This piece tells two optical sensors that a carriage has reached either end of its travel. It is fixed to the carriage's upright side by two M3 screws with 5.5 mm heads, 11 mm apart and 7 mm above the carriage's lower edge. The sensors stand 823 mm apart along the travel and must trip at carriage positions 803 mm apart. Each has a slot 2 mm wide, whose middle is 0.38 mm out from the carriage's side, with its mouth 20.6 mm and its floor 23.4 mm below the carriage's lower edge. Guide blocks under the carriage end 0.6 mm inside the plane of its side. It carries no load, works in vacuum, and is needed 60 times a year.

The slot's middle is 0.38 mm out from the face, so a flat sheet 0.76 mm thick screwed to that face runs exactly in the middle, with 0.62 mm free on each side. No bend is needed. Stainless steel is opaque, stiff at this thickness and needs no coating in vacuum. Laser cutting gives the outline and both holes at once.

The length sets the trip points: 823 - 803 = 20 mm, with the screws placed evenly about the middle so that both ends trip alike.

The blade reaches 22.8 mm below the carriage's edge. That is 2.2 mm into the slot, and 0.6 mm short of its floor. Above, it runs to 12 mm, which covers the screw heads. The 3.4 mm holes leave a little room to set it. Corners are rounded 1 mm, so they don't catch a hand or a lead.

CAD program (CadQuery, mm):

```python
"""X flag."""

import cadquery as cq

CLEAR = {2: 2.4, 2.5: 2.9, 3: 3.4, 4: 4.5, 5: 5.5}
RAIL_15 = dict(w=15, h=12.5, waist=11.5, pitch=60, screw=4, head=7.5, sink=5.3, top=24, gap=4.5, block_w=34, across=26, deep=5.5)
SEAT_DEEP = 0.6
BOARD_T = 1
SENSOR_FLOOR = 1.2
FLAG_T, FLAG_GAP = 0.76, 0.6
PROFILE_H = 25.4
X_RAIL_Z = PROFILE_H - SEAT_DEEP
X_BLOCK_TOP = X_RAIL_Z + RAIL_15["top"]
HOLDER_TOP = 23.2
X_FLAG_L, X_FLAG_R, X_FLAG_SCREWS = 20, 1, [(-5.5, 7), (5.5, 7)]
X_FLAG_Z = (HOLDER_TOP + BOARD_T + SENSOR_FLOOR + FLAG_GAP - X_BLOCK_TOP, 12)

result = (
    cq.Workplane("XY", origin=(0, sum(X_FLAG_Z) / 2, 0))
    .rect(X_FLAG_L, X_FLAG_Z[1] - X_FLAG_Z[0])
    .extrude(FLAG_T)
    .edges("|Z")
    .fillet(X_FLAG_R)
    .faces(">Z")
    .workplane(origin=(0, 0, 0))
    .pushPoints(X_FLAG_SCREWS)
    .hole(CLEAR[3])
)
```
